- Passes 630 A from the moving stem of a vacuum interrupter to a flexible copper link, and keeps tightening torque off the stem's thin bellows.
- Datum: the stem's lower end face.
- Stem: Ø24, with two flats 20 mm apart that run up from its end, and an M12 thread in the end.
- Link: a loop. Its upper leg is 52 mm wide along the flats, level for 36 mm across them. Its lower leg, whose top is 43 mm below the datum, widens to 82 mm at the axis and slants back to 52 mm between 6 and 18 mm to either side. An M12 stud draws the upper leg up from below at 35 N m.
- A fork spanner must reach this part from below, past the link, while the stud is turned.
- Room: a bore of Ø96, with a resin rib 24 mm from the axis on the side of one flat; fixed studs end 21 mm above the datum.
- Moves 13 mm with the stem, 10,000 times, in dry air.
- 1,800 a year.

Torque on the stud would twist the bellows unless something holds the stem. A slot 20.1 mm wide and 13 mm deep takes the stem's flats, and the block is 75 mm long. Each end therefore stands 11.5 mm out beyond the link's upper leg, where a fork from below can hold it. The wide part of the lower leg lies under the middle of each end, so the fork's prongs must rise past its slanting edges, more than 28.5 mm along the flats from the axis, and grip the block's long sides close to the corners. Two prongs at opposite corners then carry about 35 N m / (2 × 30 mm) = 580 N each. The corners still clear the bore by almost 9 mm.

The width of 32 mm leaves walls of 6 mm beside the slot. It lies within the link's level 36 mm and stays 8 mm from the rib.

Current crosses the slot's floor, 5 mm thick, between the stem's end and the link. The stud presses that stack together with about 35 N m / (0.2 × 12 mm) = 14.6 kN, through a Ø12.5 hole.

The block is ETP copper, sawn off round-edged bar that brings its 5 mm corners with it. The slot and the link's face are milled, and the whole is silvered for low contact resistance.

The part in build123d (millimetres):

```python
"""Stem clamp. Its ends stand out beyond the flexible link's upper leg: a long fork holds them from below while the stud is tightened, so that the bellows is not twisted.

z = 0 is the face on the link, 5 mm below the stem's end; STEM_BOTTOM and LINK_TOP are heights above the breaker's feet.
"""

from build123d import *

RUN = 0.05  # play between the slot and each of the stem's flats
STEM_BOTTOM = 569
STEM_FLATS = 20
LINK_TOP = 564
STEM_CLAMP, STEM_CLAMP_H, STEM_CLAMP_R = (75, 32), 18, 5
CUT = Mode.SUBTRACT


def round_bar(diameter, start, end, at=((0, 0),), plane=Plane.XY, mode=Mode.ADD):
    with BuildSketch(plane.offset(start)) as sketch:
        with Locations(*at):
            Circle(diameter / 2)
    extrude(sketch.sketch, end - start, mode=mode)


def holes(diameter, at=((0, 0),), start=-1000, end=1000, plane=Plane.XY):
    round_bar(diameter, start, end, at, plane, CUT)


def block(length, width, start, end, at=((0, 0),), radius=0, plane=Plane.XY, mode=Mode.ADD):
    with BuildSketch(plane.offset(start)) as sketch:
        with Locations(*at):
            RectangleRounded(length, width, radius) if radius else Rectangle(length, width)
    extrude(sketch.sketch, end - start, mode=mode)


with BuildPart() as piece:
    block(*STEM_CLAMP, 0, STEM_CLAMP_H, radius=STEM_CLAMP_R)
    block(STEM_CLAMP[0], STEM_FLATS + 2 * RUN, STEM_BOTTOM - LINK_TOP, STEM_CLAMP_H, mode=CUT)
    holes(12.5)

result = piece.part
```
